Grippers bolt to the last turning part of a palletizing robot. It joins the output of a reducer, which faces down, to a standard tool pattern.

Angles are about the common axis, from the tool's dowel.

- Tool side: ISO 9409-1-80-6-M8, which means six M8 on 80 mm starting at 30°, a 50 mm centring recess and an 8 mm dowel hole at 0°.
- Reducer side: 33 mm centring bore; twelve M6 threads on 66 mm, the first at 15°; a 6 mm diamond locating pin on 80 mm at 180°, standing 8 mm proud; a 2 mm O-ring of 43 mm middle diameter, in a groove in the reducer's face round the bore.
- Spent grease must be let out through the centre when the reducer is serviced, and stay in otherwise.
- Loads: 900 N pulling down, 310 N m of twist.
- Grippers are changed often, in a damp hall. 300 a year.

Frequent gripper changes wear threads and the recess, so I choose steel: C45, turned from both sides, drilled and tapped, then nickel-plated against damp.

A disc of 110 × 16 mm gives the M8 screws two diameters of thread. A 4 mm pilot centres it in the reducer, and a reamed hole in the back takes the locating pin, which only sets the angle.

Twelve class 12.9 M6 screws at about 13 kN each hold by friction: 12 × 13 × 0.15 × 33 = 770 N m, against 310. Their heads are sunk 7 mm so that the tool lies flat. The two hole patterns are tight. About 2.3 mm of steel is left between a counterbore and the nearest M8 thread, and 2.5 mm to the recess.

An M8 thread in the recess's floor takes a plug, which comes out to let grease through. Round the pilot, the flat back shuts on the reducer's O-ring.

The part in build123d (millimetres):

```python
"""Tool flange, drawn with its tool side up; in the robot that side looks down. z = 0 is the face that meets the reducer, and x points to the tool's dowel."""

import math
from collections import namedtuple
from build123d import *

def polar(radius, angle, centre=(0, 0)):
    return centre[0] + radius * math.cos(math.radians(angle)), centre[1] + radius * math.sin(math.radians(angle))


def ring(count, circle, start=0, centre=(0, 0)):
    """Even places on a bolt circle."""
    return [polar(circle / 2, start + 360 * k / count, centre) for k in range(count)]


def level(z, x=0, y=0):
    """A face that looks up."""
    return Plane((x, y, z), (1, 0, 0), (0, 0, 1))


def under(z, x=0, y=0):
    """A face that looks down."""
    return Plane((x, y, z), (1, 0, 0), (0, 0, -1))


LEAD_IN = 0.6
SLIP = 0.04
PITCH = {3: 0.5, 4: 0.7, 5: 0.8, 6: 1, 8: 1.25, 10: 1.5, 12: 1.75, 16: 2}  # ISO 261
CLEAR = {3: 3.4, 4: 4.5, 5: 5.5, 6: 6.6, 8: 9, 10: 11, 12: 13.5}  # ISO 273
HEAD = {3: 5.5, 4: 7, 5: 8.5, 6: 10, 8: 13, 10: 16, 12: 18}  # ISO 4762
POINT = 140
Holes = namedtuple("Holes", "plane spots d depth thread sink reamed point", defaults=(0, None, False, POINT))


def cleared(plane, spots, size, depth, sunk=0):
    return Holes(plane, spots, CLEAR[size], depth + 1, sink=(HEAD[size] + 1, sunk) if sunk else None)


Reducer = namedtuple("Reducer", "body flange length nose flange_at flange_t carrier bore quill case_bolts out_bolts dowel face_ring grams")
REDUCER_4 = Reducer(113, 133, 62, 2, 27, 12, 94, 33, 30, (16, 123, 5, 5), ((12, 66, 6, 15),), (6, 16, 80, 180), 43, 3800)


def out_spots(reducer):
    return [spot for count, circle, _, start in reducer.out_bolts for spot in ring(count, circle, start)]


def dowel_hole(plane, reducer, turn=0, flip=False):
    """The reamed hole that takes half of an output's dowel; turn: how far the part's own axes are turned against those of the reducer's output."""
    d, length, circle, angle = reducer.dowel
    return Holes(plane, [polar(circle / 2, (turn - angle) if flip else (angle - turn))], d, length / 2 + 1.5, reamed=True)


TOOL_D, TOOL_T, TOOL_RECESS, TOOL_CIRCLE, TOOL_PILOT = 110, 16, (50, 6), 80, 4  # ISO 9409-1-80-6-M8
TOOL_BOLT_HOLES = cleared(level(TOOL_T), out_spots(REDUCER_4), 6, TOOL_T, 7)
TOOL_THREAD_HOLES = Holes(level(TOOL_T), ring(6, TOOL_CIRCLE, 30), 8, TOOL_T + 4, TOOL_T + 3)
TOOL_DOWEL_HOLE = Holes(level(TOOL_T), [(TOOL_CIRCLE / 2, 0)], 8, 10, reamed=True)
TOOL_CLOCK_HOLE = dowel_hole(under(0), REDUCER_4, 0, True)
TOOL_VENT_HOLE = Holes(level(TOOL_T - TOOL_RECESS[1]), [(0, 0)], 8, TOOL_T + 2, TOOL_T + 1)


def outline(corners, plane=Plane.XY, inset=0.0):
    """A face through corners (x, y) or (x, y, radius), drawn in by inset all round."""
    points = [Vector(c[0], c[1]) for c in corners]
    turn = math.copysign(1, sum(a.cross(b).Z for a, b in zip(points, points[1:] + points[:1])))
    bends = []
    for k, corner in enumerate(corners):
        back, on = (points[k - 1] - points[k]).normalized(), (points[(k + 1) % len(points)] - points[k]).normalized()
        half, bisector = math.radians(back.get_angle(on)) / 2, (back + on).normalized()
        convex = turn * math.copysign(1, on.cross(back).Z)
        at = points[k] + bisector * (convex * inset / math.sin(half))
        radius = max(corner[2] - convex * inset, 0.5) if len(corner) > 2 and corner[2] else 0
        leg = radius / math.tan(half)
        bends.append([at + back * leg, at + bisector * (radius / math.sin(half) - radius), at + on * leg] if radius else [at])
    edges = []
    for bend, following in zip(bends, bends[1:] + bends[:1]):
        edges += [Edge.make_three_point_arc(*bend)] if len(bend) > 1 else []
        edges.append(Edge.make_line(bend[-1], following[0]))
    return plane * Face(Wire(edges))


def turned(profile, plane=Plane.XY):
    """The solid of a profile (radius, height) about the plane's normal."""
    return plane * Solid.revolve(outline(profile, Plane.XZ), 360, Axis.Z)


def drills(*groups, above=4):
    """The room that each hole takes, with its thread, counterbore and the drill's point."""
    tools = []
    for holes in groups:
        core = (holes.d - PITCH[holes.d] if holes.thread else holes.d) / 2
        profile = [(0, -holes.depth - core / math.tan(math.radians(holes.point / 2))), (core, -holes.depth)]
        wide = (holes.d, holes.thread) if holes.thread else holes.sink
        profile += [(core, -wide[1]), (wide[0] / 2, -wide[1]), (wide[0] / 2, above)] if wide else [(core, above)]
        tool = turned([*profile, (0, above)])
        tools += [tool.moved(holes.plane.location * Pos(x, y)) for x, y in holes.spots]
    return tools


def chamfered(profile, size=LEAD_IN):
    """The same profile with the corners marked "c" broken."""
    points = []
    for k, corner in enumerate(profile):
        here = Vector(*corner[:2])
        if corner[2:] == ("c",):
            points += [tuple(round(v, 3) for v in here + (Vector(*other[:2]) - here).normalized() * size)[:2] for other in (profile[k - 1], profile[(k + 1) % len(profile)])]
        else:
            points.append(corner)
    return points


def half_section(profile):
    return outline(profile, Plane.XZ)


TOOL_PILOT_R = (REDUCER_4.bore - SLIP) / 2
TOOL_PROFILE = chamfered([(0, -TOOL_PILOT), (TOOL_PILOT_R, -TOOL_PILOT, "c"), (TOOL_PILOT_R, 0), (TOOL_D / 2, 0), (TOOL_D / 2, TOOL_T, "c"), (TOOL_RECESS[0] / 2, TOOL_T, "c"),
                          (TOOL_RECESS[0] / 2, TOOL_T - TOOL_RECESS[1]), (0, TOOL_T - TOOL_RECESS[1])], 0.8)

with BuildPart() as flange:
    revolve(half_section(TOOL_PROFILE), Axis.Z)
    add(drills(TOOL_BOLT_HOLES, TOOL_THREAD_HOLES, TOOL_DOWEL_HOLE, TOOL_CLOCK_HOLE, TOOL_VENT_HOLE), mode=Mode.SUBTRACT)

result = flange.part
```
